- Holds a lamp behind each rounded corner of a vehicle's steel skin. Four per vehicle, 600 a year, left and right alike.
- Skin: 1.5 mm thick, 153.5 mm inside radius, with an opening of 77 degrees by 28 mm.
- Diffuser: 3 mm thick, bent to the corner, 27.6 mm high. It sits in the opening, flush with the outside, and needs support from behind.
- Light source: a self-adhesive LED strip, 12 mm wide and 2 mm thick, over 71 degrees. Its 3 mm lead leaves to the rear, 30 degrees off the middle.
- No screws may show.
- Indoors, 5 to 40 °C; 3 W of heat.

At 600 a year a mould pays, and it gives the curved trough in one step. White ABS reflects the light forward and bonds well to painted steel.

The housing is a shallow trough, 10 mm deep behind the skin, with walls of about 2.5 mm. A lip, 4 mm wide all round, lies against the skin's inside and is glued there, so no fastener shows.

The strip sticks to the back of a channel about 22 mm high. In front the channel widens to 28 mm, and the step makes a 3 mm ledge. The diffuser rests on it with half its thickness in the housing and half in the skin's opening, which brings it flush.

The mould parts on the glued face. Body and channel widen toward it by 0.2 mm over 6 mm, nearly two degrees, so the piece releases. Top and bottom are alike: turned over, the same housing fits the other corner. A 6 mm hole passes the lead.

CAD program (build123d, mm):

```python
"""Light housing."""

import math
from functools import cache
from build123d import *

def polar(radius, angle, about=(0, 0)):
    return (about[0] + radius * math.cos(math.radians(angle)), about[1] + radius * math.sin(math.radians(angle)))


CORNER = 155
SKIN = 1.5
LIGHT_H = 28
LIGHT_SPAN = 77
DIFFUSER_T = 3
LIGHT_DEPTH, LIGHT_LIP, LIGHT_LEAD = 10, 4, 30  # the lead leaves 30 degrees off the middle
UP = (Align.CENTER, Align.CENTER, Align.MIN)
DOWN = (Align.CENTER, Align.CENTER, Align.MAX)


def facing(point, way, x_dir=None):
    """A place whose z points the given way."""
    return Plane(origin=point, z_dir=way, x_dir=x_dir or ((0, way[0], 0) if way[0] else (1, 0, 0))).location


def turned(profile):
    """The half section of a round piece, as (radius, z), ready to revolve."""
    with BuildSketch(Plane.XZ) as sketch:
        Polygon(*profile, align=None)
    return sketch.sketch


def swing(half, start, end, mode=Mode.ADD):
    """Revolves a section between two angles; half is its upper half, as (radius, z)."""
    revolve(turned(half + [(r, -z) for r, z in half[::-1]]).rotate(Axis.Z, start), Axis.Z, end - start, mode=mode)


SKIRT_INSIDE = CORNER - SKIN
LIGHT_BACK = SKIRT_INSIDE - LIGHT_DEPTH


def light_hollow():
    """The rebate for the diffuser, the channel for the strip, and the hole for its lead."""
    half, top, rebate = LIGHT_SPAN / 2, LIGHT_H / 2, CORNER - DIFFUSER_T
    with BuildPart() as hollow:
        swing([(rebate, top), (CORNER, top)], -half, half)
        swing([(LIGHT_BACK + 2.5, top - 3.2), (rebate, top - 3)], 1 - half, half - 1)
        with Locations(facing((*polar(LIGHT_BACK + 2.5, LIGHT_LEAD), 0), (1, 0, 0))):
            Cylinder(3, 6, align=DOWN)
            Cylinder(3, 3, align=UP)
    return hollow.part


@cache
def make_light_housing():
    half, top, flange = LIGHT_SPAN / 2, LIGHT_H / 2, SKIRT_INSIDE - 4
    with BuildPart() as housing:
        swing([(LIGHT_BACK, top - 0.7), (flange, top - 0.5)], -half, half)
        swing([(flange, top + LIGHT_LIP - 0.2), (SKIRT_INSIDE, top + LIGHT_LIP)], -half - 1.5, half + 1.5)
        add(light_hollow(), mode=Mode.SUBTRACT)
    return housing.part


result = make_light_housing()
```
